On each arm of a spraying drone, a motor's speed controller rides on a carbon tube of 40 mm. This part carries it, with the board's underside 40 mm above the tube's axis. The board is 114 x 42 mm and needs free room below for parts and wires; its screws, shared with a lid of 120 x 49 mm, stand 106 x 34 mm apart. The lid is 5.1 mm thick over the board's seat, and its screws are 16 mm long. Power wires rise through a slot in the tube, 36 x 22 mm, centred 42 mm inboard of the board's middle. A vented shroud wraps the sides, 45.4 mm apart at the top, with a screw 47 mm either way from the middle and 9 mm below the board. Expect vibration, chemicals and 0 to 45 °C. Yearly need: 80,000.

Parts and wires need the space between board and tube, so the part is a ring of walls without a floor. The tube itself closes it below, provided that its slot ends inside the end wall. A slot of 36 mm, centred 42 mm inboard, ends 60 mm from the middle, while the wall's outer face meets the tube at 59 mm. That leaves a slit of about 1 x 14 mm, through which spray can reach the board, and the wall can't move out without standing proud of the lid. The tube's designer is therefore asked to end the slot at 56 mm before any tube is cut, which makes it 32 mm long and centred 40 mm inboard, still 22 mm wide. The wall meets the tube from 56.1 to 59 mm, so it then stands wholly on it. The board's inmost plug is 52.5 mm inboard, so the wires still pass. It is moulded in PA6-GF30, which is stiff and holds thread-forming screws.

The underside is a 40.2 mm half bore, which leaves 0.1 mm all round for adhesive. Bonding avoids more holes in the carbon tube. The walls are about 2.5 mm thick at the top and reach down to 1 mm above the tube's axis, so they straddle its upper half.

A 3 mm rim, 120 x 49 mm, matches the lid and stands 1.8 mm proud of the sides, which covers the shroud's edge.

Corner posts take the lid's screws in 2.6 mm holes with 9 mm of bite. Below that the holes are wider, from 3.3 mm at the bite to about 4 mm at the tube, cored from underneath, so the long screws run free. The four shroud holes lie across the draw and are drilled afterwards, which saves slides.

CAD program (build123d, mm):

```python
"""ESC saddle."""

import math
from build123d import *

DRAFT = 1.0
PILOT = 2.5  # for 2.9 thread-forming screws
BOTH = (1, -1)
TUBE_D = 40
ESC_HEIGHT = 40
ESC_HALF = (60, 24.5)
ESC_SCREWS = [(x, y) for x in (53, -53) for y in (17, -17)]
ESC_SHROUD_T, ESC_SHROUD_SCREW = 1.8, (47, -9)


def point(frame, *xyz):
    """A point of a frame, in the coordinates in which that frame stands."""
    return (frame * Pos(*xyz)).position


def way(frame, *xyz):
    return point(frame, *xyz) - frame.position


HALF_TURN = Rot(0, 0, 180)


def hole(at, along, d, depth, **more):
    """A drilled hole; tap: the depth of its thread, ream: finished with a reamer."""
    return dict(at=Vector(at), along=Vector(along), d=d, depth=depth, **more)


def moved(frame, holes):
    return [dict(h, at=point(frame, *h["at"]), along=way(frame, *h["along"])) for h in holes]


DOWN = (0, 0, -1)


def rect(x0, x1, y0, y1, r=0):
    with BuildSketch() as sketch:
        with Locations(((x0 + x1) / 2, (y0 + y1) / 2)):
            RectangleRounded(abs(x1 - x0), abs(y1 - y0), r) if r else Rectangle(abs(x1 - x0), abs(y1 - y0))
    return sketch.sketch


def disc(d, at=(0, 0)):
    with BuildSketch() as sketch:
        with Locations(at):
            Circle(d / 2)
    return sketch.sketch


def prism(sketch, z0, z1, draft=0, at=Plane.XY):
    """A sketch extruded from z0 to z1 of a plane, narrowing by draft on the way."""
    solid = Solid.extrude(sketch.face(), (0, 0, z1 - z0))
    if draft:
        solid = solid.draft(solid.faces().sort_by(Axis.Z)[1:-1], Plane((0, 0, 0), z_dir=(0, 0, z1 - z0)), draft)
    return (at.location if isinstance(at, Plane) else at) * Pos(0, 0, z0) * solid


def pad(sketch, z0, z1, draft=0, at=Plane.XY, mode=Mode.ADD):
    add(prism(sketch, z0, z1, draft, at), mode=mode)


def pocket(sketch, z0, z1, draft=0, at=Plane.XY):
    pad(sketch, z0, z1, draft, at, Mode.SUBTRACT)


def drill(holes):
    add([Solid.make_cylinder(h["d"] / 2, h["depth"], Plane(h["at"], z_dir=h["along"])) for h in holes], mode=Mode.SUBTRACT)


def saddle_tube():
    return prism(disc(TUBE_D + 0.2, (0, -ESC_HEIGHT)), -70, 70, at=Plane.YZ)


def saddle_room():
    length, width = ESC_HALF
    with BuildPart() as room:
        pad(rect(3 - length, length - 3, 4.3 - width, width - 4.3, 3), 0, -ESC_HEIGHT + 2, 2.6)
        for x, y in ESC_SCREWS:
            pocket(rect(x - math.copysign(4.2, x), x * 2, y - math.copysign(4.2, y), y * 2, 4), -ESC_HEIGHT, 0, DRAFT)
            pocket(rect(math.copysign(ESC_SHROUD_SCREW[0] - 3.6, x), x * 2, math.copysign(16.6, y), y * 2), -ESC_HEIGHT, ESC_SHROUD_SCREW[1] + 3.5, DRAFT)
        add(saddle_tube(), mode=Mode.SUBTRACT)
    return room.part


SADDLE_HALF, SADDLE_DRAFT = ESC_HALF[1] - ESC_SHROUD_T, 1.5
SADDLE_SIDES = [turn * Pos(0, -SADDLE_HALF) * Rot(SADDLE_DRAFT, 0, 0) * Plane.XZ.location for turn in (Location(), HALF_TURN)]
ESC_SHROUD_SCREWS = [(k * ESC_SHROUD_SCREW[0], ESC_SHROUD_SCREW[1]) for k in BOTH]
SADDLE_HOLES = [h for side in SADDLE_SIDES for h in moved(side, [hole((*at, 0), DOWN, PILOT, 6.5) for at in ESC_SHROUD_SCREWS])]
raw = False

length, width = ESC_HALF
with BuildPart() as saddle:
    pad(rect(0.5 - length, length - 0.5, -SADDLE_HALF, SADDLE_HALF, 4), 0, 1 - ESC_HEIGHT, SADDLE_DRAFT)
    pad(rect(-length, length, -width, width, 5), 0, -3, DRAFT)
    add([saddle_room(), saddle_tube()], mode=Mode.SUBTRACT)
    for at in ESC_SCREWS:
        pocket(disc(PILOT + 0.1, at), 0, -9, 0.6)
        pocket(disc(4.2, at), -ESC_HEIGHT, -9, 0.8)
    if not raw:
        drill(SADDLE_HOLES)

result = saddle.part
```
